The shank of a leg exoskeleton is two aluminium bars that overlap, so that its length can be set to the wearer. We need the piece that holds them in line from outside.

- Both bars are 24.94 mm wide and 10 mm thick, one on the other.
- Two M6 button-head screws, 20 mm apart on the bars' centre line, pass through everything into a nut plate behind. Heights below count from the lower screw.
- The outer bar ends at -10 mm. The inner bar's top is at +57 mm, and moves 8 mm up or 30 mm down with the setting. Both of these ends have corners of 5 mm radius.
- In a stumble the joint carries 40 N m in the plane of the bars' width.
- A cable clip, 10 mm wide, is held by an M3 screw at +36 mm and hooks over an edge at +44 mm.
- Yearly need: 20.

Two screws in a slot would let the bars turn on each other, so the clamp is a channel that grips both by their sides. It is 25 mm wide inside, which leaves 0.06 mm of play, and 17 mm deep: past the outer bar and 7 mm down the inner one.

At the longest setting the inner bar reaches only to +27 mm, and 37 mm of it lies in the channel. Its top corners are rounded, so 32 mm of its sides bear. Its pressure then centres about 21 mm apart, so 40 N m makes 1,900 N on each half. Over 7 x 16 mm that is 17 MPa on average, which is little for 7075. The side walls are 5.5 mm thick, and the back is 5 mm under the screw heads.

The body runs from -10 to +44 mm, where its upper edge takes the clip's hook. It is milled from plate, since the channel's width is the fit that matters and 20 a year pay for no die.

CAD program (FreeCAD, mm):

```python
"""Length clamp.

Y runs up the leg from the ankle's axis, 188 mm below the lower screw; Z points outward from the outer bar's outer face.
"""

import FreeCAD as App
import Part
from FreeCAD import Vector

CLEAR = {3: 3.4, 4: 4.5, 5: 5.5, 6: 6.6}
BAR_W = 25
CLAMP_SCREWS = (188, 208)
CLAMP_W, CLAMP_ENDS, CLAMP_BACK, CLAMP_DEEP = 36, (178, 232), 5, 17
SHEATH_CLIP_SCREW = 224

length = CLAMP_ENDS[1] - CLAMP_ENDS[0]
height = CLAMP_DEEP + CLAMP_BACK


def hole(y, r):
    return Part.makeCylinder(r, height + 2, Vector(0, y, -CLAMP_DEEP - 1))


part = Part.makeBox(CLAMP_W, length, height, Vector(-CLAMP_W / 2, CLAMP_ENDS[0], -CLAMP_DEEP))
part = part.makeFillet(3, [e for e in part.Edges if e.BoundBox.ZLength > height / 2])

channel = Part.makeBox(BAR_W, length + 2, CLAMP_DEEP + 1, Vector(-BAR_W / 2, CLAMP_ENDS[0] - 1, -CLAMP_DEEP - 1))
holes = [hole(y, CLEAR[6] / 2) for y in CLAMP_SCREWS]
holes.append(hole(SHEATH_CLIP_SCREW, 1.5))

result = part.cut(channel).cut(holes).removeSplitter()
Part.show(result)
```
